The balance spring of an oven door pulls on a fixed point, and that point is your part. It sits on a 5 mm steel hinge plate that stands upright, lengthwise in the range. Take the plate's outer face and its rear edge as datum.

The spring lies parallel to the plate, with its axis 9.5 mm outside the face, and pulls forward. Its rear hook is 4.5 mm wire and has to sit about 47 mm in front of the rear edge. The plate offers a flat area there, 30 mm long from the rear edge and more than 60 mm high. An outer panel lies 28 mm from the face.

The pull rises from 220 N with the door shut to 605 N with it open, at every use. Left and right hinges are mirror images, and one part for both would suit us. 6,000 a year.

The spring's axis stands 9.5 mm off the plate, so the part is a cranked strip: a foot flat on the plate, a 30-degree step, and an eye centred on the spring's line. Pulling in the middle of the strip's thickness avoids twisting the hook.

It is 4 mm S355, 16 mm wide, laser cut and folded twice. The foot covers 18 mm of the plate and is welded on; zinc plating follows. The 6 mm eye takes the 4.5 mm wire and has 5 mm of metal on each side.

The foot's end is the weak section, since the pull acts 7.5 mm from its middle. There 605 × 7.5 / 42.7 mm³ plus 9 MPa of tension makes about 116 MPa, a third of the steel's yield. The strip is symmetrical about its centre line, so turned over it serves the other hinge.

The model, in OpenSCAD:

```openscad
/*
Spring anchor, as it sits on the hinge at positive x.

x runs outward from the middle of the range's width, y rearward from the face of its front frame, and z = 0 is the height of the spring's axis.
The hinge plate's outer face is at x = PLATE_X (350), its rear edge at y = HINGE_END (555).
*/

$fn = 96;
eps = 0.01;

THICK = 4; // gauge
BEND = 1;
INNER_X = 345;
PIVOT = [-32, 185];
CRANK = 45;
CRANK_ANGLE = 32;
HINGE_T = 5;
WASHER = 1;
LINK_L = 150;
EYE = 6;
SPRING_L = 351;
HOOK_SEAT = 0.3;
HINGE_END = 555;
PLATE_X = INNER_X + HINGE_T;
ARM_X = PLATE_X + WASHER;
LINK_X = ARM_X + HINGE_T + WASHER;
TAIL_X = PIVOT[0] + CRANK * cos(CRANK_ANGLE);
SPRING_X = LINK_X + HINGE_T / 2;
SPRING_Y = TAIL_X + LINK_L + HOOK_SEAT;

eye = SPRING_Y + SPRING_L + HOOK_SEAT;
face = SPRING_X - THICK / 2;
upper = [PLATE_X, eye + 29];
lower = [face, eye + 16];
slant = atan2(lower[0] - upper[0], upper[1] - lower[1]);
miter = THICK * tan(slant / 2);
upper_back = upper + [THICK, miter];
lower_back = lower + [THICK, miter];

r = BEND * THICK;

// Arc that rounds a corner, from one angle about its centre to another
function fillet(corner, radius, start, end) =
    let (
        mid = (start + end) / 2,
        centre = corner - radius / cos((end - start) / 2) * [cos(mid), sin(mid)],
        steps = ceil($fn * abs(end - start) / 360)
    )
    [for (i = [0:steps])
        let (a = start + (end - start) * i / steps)
        centre + radius * [cos(a), sin(a)]];

module profile() {
    polygon(concat(
        [[PLATE_X, HINGE_END]],
        fillet(upper, r + THICK, 180, 180 + slant),  // outside
        fillet(lower, r, slant, 0),                  // inside
        [[face, eye - 9], [face + THICK, eye - 9]],
        fillet(lower_back, r + THICK, 0, slant),     // outside
        fillet(upper_back, r, 180 + slant, 180),     // inside
        [[PLATE_X + THICK, HINGE_END]]
    ));
}

module anchor() {
    difference() {
        linear_extrude(16, center = true)
            profile();

        translate([face - eps, eye, 0])
            rotate([0, 90, 0])
                cylinder(d = EYE, h = THICK + 2 * eps);
    }
}

anchor();
```
